- Body of one roller row in an omni wheel of 30 mm radius. Two rows, 14 mm apart and half a roller pitch out of step, make a wheel.
- Datum: the wheel's axis, and the plane of the roller pins.
- Five rollers at 72°, their axes tangential, 23.5 mm out. Each is 13 mm across, crowned to the wheel's radius, on a core 19.6 mm long. The steel pins are 2.5 × 24 mm.
- A thin cover on the side facing the other row keeps the pins in, with five M2.5 screws on a 45 mm circle.
- The hub has an 11.9 mm spigot. Three M2.5 screws on a 21.5 mm circle pass the inner row and hold in the outer. A 2 mm dowel on that circle links the rows.
- The outer face is visible and should be flat.
- Up to 37 N on one roller.
- 1,800 a year; one piece for both rows is preferred.

I start from 6 mm 6061-T6, laser cut to a five-armed star 57 mm across. That stays 1.5 mm inside the rolling circle. Seats, recess and holes are milled from the back, so the front stays flat.

The pockets are 20 mm wide, which gives the cores 0.4 mm of end play, and clear the rollers by 0.6 mm. Each pin rests 2 mm deep in the arm at either end. With 18.5 N an end on 2 × 2.5 mm, the pressure is about 4 MPa. The seats are open to the back, not towards the axle, so the wheel's load presses on solid metal. A recess 54 mm across and 1.75 mm deep sinks the cover.

Six holes on the 21.5 mm circle are clear and tapped in turn. Turned over, the plate shows clear holes where the other has threads, and its rollers land 36° round. The dowel hole, at 90°, stays in line. One piece therefore serves both rows.

The model, in FreeCAD:

```python
"""Wheel plate. A row's star, in one piece. The pins' axes lie in z = 0, its flat face looks along +z."""

import math
import FreeCAD as App
import Part
from FreeCAD import Vector

M2_5 = 2.5
CLEAR = {M2_5: 2.9}
WHEEL_R = 30
ROLLERS = 5
PLATE_D, PLATE_T, PLATE_BORE, PLATE_EDGE = 57, 6, 12, 0.5
POCKET_W, POCKET_GAP, POCKET_R, ARM_R = 20, 0.6, 0.5, 0.5
BOLT_CIRCLE = 21.5
BOLT_HOLES = 6
ARM_CIRCLE = 45
RECESS_D = 54
DOWEL_ANGLE = 90
DOWEL_CLEAR = 2.1
DOWEL_DEPTH = 2
ROLLER_D = 13
ROLLER_AT = WHEEL_R - ROLLER_D / 2
PIN_D = 2.5
SEAT_W, SEAT_L = 2.6, 26
RECESS_DEPTH = (PLATE_T - PIN_D) / 2


def polar(radius, angle):
    return radius * math.cos(math.radians(angle)), radius * math.sin(math.radians(angle))


def drum(d, z0, z1, at=((0, 0),)):
    """Upright cylinders between two heights."""
    return [Part.makeCylinder(d / 2, z1 - z0, Vector(x, y, z0)) for x, y in at]


BOLT_SPOTS = [polar(BOLT_CIRCLE / 2, 360 / BOLT_HOLES * k) for k in range(BOLT_HOLES)]
PLAIN_BOLTS, WHEEL_BOLTS = BOLT_SPOTS[::2], BOLT_SPOTS[1::2]  # clear and tapped in turn: the inner row, turned over, lets the screws pass
DOWEL_AT = polar(BOLT_CIRCLE / 2, DOWEL_ANGLE)
ARM_ANGLES = [360 / ROLLERS * k for k in range(ROLLERS)]
ARM_HOLES = [polar(ARM_CIRCLE / 2, a) for a in ARM_ANGLES]
POCKET_ANGLES = [a + 180 / ROLLERS for a in ARM_ANGLES]


def crown(along):
    """A roller's radius so far from its middle: its crown lies on the wheel's circle."""
    return math.sqrt(WHEEL_R**2 - along**2) - ROLLER_AT


def around(shape):
    """Copies of a shape, one at each roller."""
    return [shape.rotated(Vector(0, 0, 0), Vector(0, 0, 1), a) for a in POCKET_ANGLES]


def star(inset=0, across=PLATE_D):
    """Five arms between the rollers' pockets."""
    half = POCKET_W / 2 + inset
    z = -PLATE_T / 2
    start, middle, end = [Vector(ROLLER_AT - crown(y) - POCKET_GAP - inset, y, z) for y in (half, 0, -half)]
    floor = Part.Arc(start, middle, end).toShape()
    sides = Part.makePolygon([end, Vector(across, -half, z), Vector(across, half, z), start])
    pocket = Part.Face(Part.Wire([floor] + sides.Edges)).extrude(Vector(0, 0, PLATE_T))
    corners = [e for e in pocket.Edges if e.BoundBox.ZLength > PLATE_T / 2 and e.CenterOfMass.x < ROLLER_AT]
    pocket = pocket.makeFillet(POCKET_R, corners)

    outline = Part.makeCylinder(across / 2, PLATE_T, Vector(0, 0, z))
    outline = outline.cut(around(pocket)).removeSplitter()
    tips = [
        e for e in outline.Edges
        if math.hypot(e.CenterOfMass.x, e.CenterOfMass.y) > across / 2 - 0.01 and abs(e.CenterOfMass.y) > 0.01
    ]
    return outline.makeFillet(ARM_R, tips)


outline, face, floor = star(), PLATE_T / 2, -PIN_D / 2

plate = Part.makeCylinder(PLATE_D / 2, PLATE_T, Vector(0, 0, -face))
plate = plate.makeChamfer(PLATE_EDGE, [e for e in plate.Edges if isinstance(e.Curve, Part.Circle)])
plate = plate.common(outline).removeSplitter()

plate = plate.cut(drum(PLATE_BORE, -face, face))
plate = plate.cut(drum(CLEAR[M2_5], -face, face, PLAIN_BOLTS))
plate = plate.cut(drum(M2_5, -face, face, WHEEL_BOLTS + ARM_HOLES))

# countersunk to the size of the clear holes
sink = CLEAR[M2_5] / 2
plate = plate.cut([Part.makeCone(0, sink, sink, Vector(x, y, face - sink)) for x, y in WHEEL_BOLTS])

plate = plate.cut(drum(RECESS_D, -face, floor))

# the pins' seats, open to the back
seat_r = SEAT_W / 2
reach = SEAT_L / 2 - seat_r
a = Vector(ROLLER_AT + seat_r, -reach, -face)
b = Vector(ROLLER_AT + seat_r, reach, -face)
c = Vector(ROLLER_AT - seat_r, reach, -face)
d = Vector(ROLLER_AT - seat_r, -reach, -face)
slot = Part.Wire([
    Part.LineSegment(a, b).toShape(),
    Part.Arc(b, Vector(ROLLER_AT, SEAT_L / 2, -face), c).toShape(),
    Part.LineSegment(c, d).toShape(),
    Part.Arc(d, Vector(ROLLER_AT, -SEAT_L / 2, -face), a).toShape(),
])
seat = Part.Face(slot).extrude(Vector(0, 0, RECESS_DEPTH + PIN_D))
plate = plate.cut(around(seat))

plate = plate.cut(drum(DOWEL_CLEAR, floor, floor + DOWEL_DEPTH, [DOWEL_AT]))

result = plate.removeSplitter()
Part.show(result)
```
